Inside an SC fibre plug, a spring pushes the ferrule forward. I need the piece behind it: it backs the spring, stops the ferrule's retreat and carries the strain-relief boot.

From the plug's front face:
- Spring: 3.6 mm outside, between 9.7 and 17.2 mm, up to 17 N.
- Ferrule hub: 4.1 mm across, rear face at 9.7 mm, to be stopped after 2 mm. Its 2.3 mm stem runs on inside the spring.
- Plug frame: bore 4.75 mm from 11.4 mm, widening to 4.9 mm at 20.4 mm, split into two springy legs. Each leg has a window 3.6 mm wide, from 18.5 to 20.4 mm.
- Boot: soft, 5.6 mm outside, starts at 22 mm and must not pull off in handling.
- A 0.9 mm lead runs through and slides 2 mm.

Quantity is 20,000 a year, for dry indoor and van use.

Between a 3.6 mm spring and a 4.75 mm bore there is room for a wall of only 0.45 mm. I turn the piece from C360 brass bar, which holds that wall easily, and nickel plate it.

The front edge lies at 11.7 mm, exactly 2 mm behind the hub, and is the travel stop. The spring sits in a 3.8 mm bore, 5.5 mm deep.

Two barbs, 5.6 mm across, have a 1.1 mm ramp that spreads the frame's legs. They drop into the windows with about 0.35 mm of catch a side. They are what remains of a turned collar after two flats are milled 3.4 mm apart, so they also stop the piece from turning.

Behind them a 2.7 mm neck and a 3.3 mm tail hold the boot. The 1.5 mm passage lets the lead slide.

The model, in CadQuery:

```python
"""SC rear housing."""

import cadquery as cq

BREAK = 0.2
GRIP_W = 8.95
STROKE = 2  # of the ferrule
HUB_Z = 6.2
HUB_L = 3.5
SC_SPRING = {"wire": 0.55, "outer": 3.6, "active_coils": 6, "free_length": 9, "fitted_length": 7.5}  # 9 N mated
SPRING_Z = HUB_Z + HUB_L
SPRING_END = SPRING_Z + SC_SPRING["fitted_length"]
CAN_Z = SPRING_Z + STROKE
CAN_D = 4.7
CAN_BORE = 3.8
PASSAGE_D = 1.5
BARB_Z, BARB_END, BARB_D, BARB_FLATS, BARB_RAMP = 18.8, 20.4, 5.6, 3.4, 1.1
TAIL_NECK, TAIL_D, TAIL_Z, TAIL_END, TAIL_RAMP = 2.7, 3.3, 23.4, 26.5, 1


def turned(*profile):
    """A round piece from its (diameter, z) corners."""
    return (
        cq.Workplane("XZ")
        .polyline([(d / 2, z) for d, z in profile])
        .close()
        .revolve(360, (0, 0), (0, 1))
    )


housing = turned((CAN_BORE, CAN_Z), (CAN_D - BREAK, CAN_Z), (CAN_D, CAN_Z + BREAK), (CAN_D, BARB_Z), (BARB_D, BARB_Z + BARB_RAMP),
                 (BARB_D, BARB_END), (TAIL_NECK, BARB_END), (TAIL_NECK, TAIL_Z), (TAIL_D, TAIL_Z), (TAIL_D, TAIL_END - TAIL_RAMP),
                 (TAIL_NECK, TAIL_END), (PASSAGE_D, TAIL_END), (PASSAGE_D, SPRING_END), (CAN_BORE, SPRING_END))

# Two flats leave two barbs, which also keep it from turning
flats = (
    cq.Workplane("XY", origin=(0, 0, BARB_Z))
    .pushPoints([(0, BARB_FLATS), (0, -BARB_FLATS)])
    .box(GRIP_W, BARB_FLATS, BARB_END - BARB_Z, centered=(True, True, False))
)
housing = housing.cut(flats)

result = housing
```
